Each jaw of an electric gripper rides on one of these, driven 25 mm toward -x from open to closed by a pinion of module 0.5, 22 teeth and 20°, whose axis lies 11.5 to +y of the slider's centre line. The origin is on the underside, abreast of the pinion when open; the slider runs in an anodised T-slot 14 x 5 with a 7 neck, through a block whose top is at z = 9.5 and that reaches from x = -35 to 35, 54 wide about the pinion's axis and with corners of radius 19 in plan, and it may not stand out at either end of travel. A finger sits on top, held by M3 screws at x = 23 and 31 with 5 mm locating sleeves, and takes 100 N at 41.5 above the origin; a groove in the slot's floor, 3.5 wide, 2.3 deep and closed at x = -10 and 17.5, is there for a stop, and users must be able to free the slider from above. 1,200 a year, greased, in workshop dust.

Tipping rules the length. The grip acts some 39 above the middle of the flange, so the slider is as long as the block allows: 70 less 25 of travel and 1.5 spare, or 43.5. The end forces are then about 100 × 39/43.5 = 90 N.

Rack and runner are one piece of 42CrMo4, milled with grinding stock. The teeth are cut, rack and runner hardened, and the guide faces ground. The flange's height and the neck's width are 0.08 under the slot's, half of it for coatings. The top stands 1 above the block, so the finger clears it.

An M3 hole at x = 16.5 takes a dog-point screw from above. Its 2 mm tip meets the groove's end at 17.5 when open. The same pinion meshes with the other jaw's rack, so one screw out frees neither slider: both jaws' screws come out, and the drive then opens further until the racks leave the pinion. The rack is bevelled at its inner end so that it can leave the pinion. Three pockets across the underside and a groove under the outer lip hold grease.

The part in CadQuery (millimetres):

```python
"""Slider. Origin on the underside, under the middle of the neck, abreast of the pinion when open. The rack faces +y."""

import math
import cadquery as cq

PITCH = {2: 0.4, 2.5: 0.45, 3: 0.5, 4: 0.7, 6: 1, 12: 1.5}
DRILL_POINT = 140
SEAT_ROOM = 0.5
EDGE = 0.3  # broken edges and small lead-ins
BODY_L, BODY_W, BODY_R = 70, 54, 19
STROKE = 25
SLOT_Y, SLOT_Z, SLOT_W, SLOT_H, NECK_W = 11.5, 101.5, 14, 5, 7
SLIDER_L, SLIDER_TOP = 43.5, 112
GUIDE_PLAY = 0.08  # taken off the slider; anodising and plating use 0.04 of it
FLANGE_PLAY = 0.15
ROOT_R = 0.5
CHAMFER = 0.5
STOP_X, STOP_THREAD, STOP_L = 16.5, 3, 8  # dog-point screw, DIN 922, which comes out from above to free the slider
STOP_SEAT_D, STOP_REACH = 4.4, 1.5  # the dog stands this far below the slider
GREASE_X, GREASE_L, GREASE_W, GREASE_DEPTH = (-2, 9, 27), 10, 3, 0.6  # pockets across the slider's underside
LIP_GREASE_X, LIP_GREASE_Y, LIP_GREASE_W, LIP_GREASE_DEPTH = (0, 20), -5.4, 1.5, 0.3  # groove under the outer lip
PAD_T = 2
FINGER_X = STROKE + PAD_T
FINGER_SCREW_PITCH = 8
FINGER_DOWEL_D = 5
FINGER_DOWEL_L = 4
FINGER_DOWEL_GRIP = 0.015
SLIDER_THREAD_L = 7
MODULE, TEETH, PRESSURE_ANGLE, BACKLASH = 0.5, 22, 20, 0.04
PITCH_R, TOOTH_PITCH = MODULE * TEETH / 2, math.pi * MODULE
RACK_GAPS = range(-5, 20)  # counted from the gap that faces the pinion with the jaws open
RACK_LEAD_IN = 1.2  # the rack runs out at the inner end, so that the slider can leave the pinion
FINGER_SCREWS = (-FINGER_SCREW_PITCH / 2, FINGER_SCREW_PITCH / 2)


def point_length(d):
    return d / 2 / math.tan(math.radians(DRILL_POINT / 2))


def drill_depth(d, thread):
    """Full-diameter depth of the tap drill under a blind thread."""
    return thread + 3 * PITCH[d]


def pilot_drill(d):
    """The stock drill ahead of a reamer."""
    return round(d - 0.2, 1)


def turned(*points):
    """A solid of revolution about z through (radius, z) points."""
    return cq.Workplane("XZ").polyline(points).close().revolve(360, (0, 0, 0), (0, 1, 0))


def blind_hole(d, depth, drill, drilled):
    """A hole down from z = 0: d across to depth, then the drill's own diameter and its point."""
    return turned((0, 0), (d / 2, 0), (d / 2, -depth), (drill / 2, -depth), (drill / 2, -drilled), (0, -drilled - point_length(drill)))


def tapped_hole(d, thread):
    return blind_hole(d, thread, d - PITCH[d], drill_depth(d, thread))


def dowel_seat(d, depth):
    """A reamed seat down from z = 0, over the flat floor that its drill leaves."""
    drill = pilot_drill(d)
    return turned((0, 0), (d / 2, 0), (d / 2, -depth), (drill / 2, -depth), (drill / 2, -depth - SEAT_ROOM), (0, -depth - SEAT_ROOM))


SLIDER_H, SLIDER_FLANGE_H = SLIDER_TOP - SLOT_Z, SLOT_H - GUIDE_PLAY
SLIDER_SHIFT = BODY_L - SLIDER_L  # the inner end is the body's outline, moved along by this
RACK_Y = SLOT_Y - PITCH_R  # pitch line, from the slider's middle
STOP_SEAT_DEPTH = SLIDER_H + STOP_REACH - STOP_L

outer = -SLOT_W / 2 + FLANGE_PLAY
tip = RACK_Y + MODULE
neck = (NECK_W - GUIDE_PLAY) / 2
half, slope = TOOTH_PITCH / 4 + BACKLASH / 2, math.tan(math.radians(PRESSURE_ANGLE))

section = [
    (outer, 0),
    (tip, 0),
    (tip, SLIDER_FLANGE_H),
    (neck, SLIDER_FLANGE_H),
    (neck, SLIDER_H),
    (-neck, SLIDER_H),
    (-neck, SLIDER_FLANGE_H),
    (outer, SLIDER_FLANGE_H),
]
slider = (
    cq.Workplane("YZ")
    .polyline(section)
    .close()
    .extrude(BODY_L, both=True)
    .edges("|X")
    .edges(cq.selectors.BoxSelector((-BODY_L, -NECK_W / 2, 1), (BODY_L, NECK_W / 2, SLIDER_H - 1)))
    .fillet(ROOT_R)
)
outline = (
    cq.Workplane("XY", origin=(0, SLOT_Y, 0))
    .rect(BODY_L, BODY_W)
    .extrude(SLIDER_H)
    .edges("|Z")
    .fillet(BODY_R)
)
for shift in (0, SLIDER_SHIFT):
    slider = slider.intersect(outline.translate((shift, 0, 0)))
slider = slider.faces(">Z").edges().chamfer(CHAMFER)
slider = slider.faces("<Z").edges().chamfer(EDGE)

root, mouth = half - 1.25 * MODULE * slope, half + 1.25 * MODULE * slope
gap = (
    cq.Workplane("XY")
    .polyline([(-root, -1.25 * MODULE), (root, -1.25 * MODULE), (mouth, 1.25 * MODULE), (-mouth, 1.25 * MODULE)])
    .close()
    .extrude(SLIDER_FLANGE_H)
)
gaps = (
    cq.Workplane("XY")
    .pushPoints([(k * TOOTH_PITCH, RACK_Y) for k in RACK_GAPS])
    .eachpoint(lambda loc: gap.val().moved(loc))
)
lead_in = (
    cq.Workplane("XY", origin=(SLIDER_SHIFT - BODY_L / 2, tip, 0))
    .polygon(4, 2 * RACK_LEAD_IN)
    .extrude(SLIDER_FLANGE_H)
)
slider = slider.cut(gaps).cut(lead_in)

# grease pockets
pockets = (
    cq.Workplane("XY")
    .pushPoints([(x, 0) for x in GREASE_X])
    .slot2D(GREASE_L, GREASE_W, 90)
    .extrude(GREASE_DEPTH)
    .faces(">Z")
    .edges()
    .fillet(ROOT_R)
)
lip_groove = (
    cq.Workplane("XY", origin=(sum(LIP_GREASE_X) / 2, LIP_GREASE_Y, SLIDER_FLANGE_H))
    .slot2D(LIP_GREASE_X[1] - LIP_GREASE_X[0] + LIP_GREASE_W, LIP_GREASE_W)
    .extrude(-LIP_GREASE_DEPTH)
)
slider = slider.cut(pockets).cut(lip_groove)

slider = (
    slider.faces(">Z")
    .workplane(origin=(STOP_X, 0, SLIDER_H))
    .cboreHole(STOP_THREAD, STOP_SEAT_D, STOP_SEAT_DEPTH)
)
for x in FINGER_SCREWS:
    place = (FINGER_X + x, 0, SLIDER_H)
    slider = slider.cut(tapped_hole(3, SLIDER_THREAD_L).translate(place))
    slider = slider.cut(dowel_seat(FINGER_DOWEL_D - FINGER_DOWEL_GRIP, FINGER_DOWEL_L / 2).translate(place))

result = slider
```
